Spills of up to 20 ml and a day's condensate must run off the moving plate of a heated tube shaker without entering the gap round it. This part, of which 1,000 a year are needed, is fitted by hand into a groove round the 126 x 85 mm plate (3 mm corners), 1.2 mm high, 1.5 mm deep and 1 mm below the plate's top, and travels with it on a 2 mm circle at up to 1,500 rpm, at 0 to 100 °C. With heights taken down from the plate's top, it must reach over a fixed kerb, 144 x 108 mm outside and 4 mm down, and keep clear of the kerb, of a floor 6.8 mm down at its highest, of side walls 165 mm apart and of a tray whose rim ends 0.5 mm down; it is wiped with 70% ethanol.

A seal that rubbed on the kerb would wear at 1,500 rpm, so this is a roof that never touches it. The top falls 0.6 mm from the plate outward and ends in a skirt, 154 x 125 mm. The skirt hangs 0.85 mm lower than the kerb's top, so water drips off outside it. The roof passes 1.2 mm above the kerb, and the skirt stays at least 2.5 mm outside it and 1.9 mm above the floor all round the circle.

Silicone stands the heat and the ethanol, and it stretches. The 123 x 82 mm opening has to pass over a 126 x 85 mm plate, which is (126 + 85) / (123 + 82), or 3% more. It then closes on the groove's floor, and the groove squeezes the 1.5 mm skin by 0.3 mm.

The skin is 1.5 mm in roof and skirt alike, so it cures evenly. With no undercut, it is pressed in a plain two-plate mould.

The model, in CadQuery:

```python
"""Apron. A silicone roof round the plate: it sheds what drains from block and tray over the kerb, and covers the running gap.

z = 0 is the top of the roof at the plate, 0.85 mm below the plate's top.
"""

import math
import cadquery as cq

DRAFT = 2
PLATE_R = 3
GROOVE_DEEP = 1.5
BLOCK_D = 85
LEDGE_W = 126
APRON_W, APRON_D, APRON_R, APRON_H, APRON_T, APRON_FALL = 154, 125, 10, 4, 1.5, 0.6


def rounded(width, depth, radius):
    return cq.Sketch().rect(width, depth).vertices().fillet(radius)


def drafted(width, depth, radius, z, height, draft):
    """A rounded block from z, which narrows by the draft along its height."""
    return (
        cq.Workplane("XY")
        .workplane(offset=z)
        .placeSketch(rounded(width, depth, radius))
        .extrude(height, taper=draft)
    )


def plate_outline(grow=0):
    return rounded(LEDGE_W + 2 * grow, BLOCK_D + 2 * grow, PLATE_R + grow)


def apron_form(inset=0):
    """The apron as a solid below z = 0: outside, or so far inside its skin."""
    width, depth, radius = APRON_W - 2 * inset, APRON_D - 2 * inset, APRON_R - inset
    height = APRON_H - APRON_FALL - inset
    skirt = drafted(width, depth, radius, -APRON_H, height, DRAFT)

    narrowing = height * math.tan(math.radians(DRAFT))
    eaves = rounded(width - 2 * narrowing, depth - 2 * narrowing, radius - narrowing)
    roof = (
        cq.Workplane("XY")
        .placeSketch(
            eaves.moved(cq.Location((0, 0, height - APRON_H))),
            plate_outline().moved(cq.Location((0, 0, -inset))),
        )
        .loft(ruled=True)
    )
    return skirt.union(roof)


opening = cq.Workplane("XY").placeSketch(plate_outline(-GROOVE_DEEP)).extrude(-APRON_T)

result = apron_form().cut(apron_form(APRON_T)).cut(opening)
```
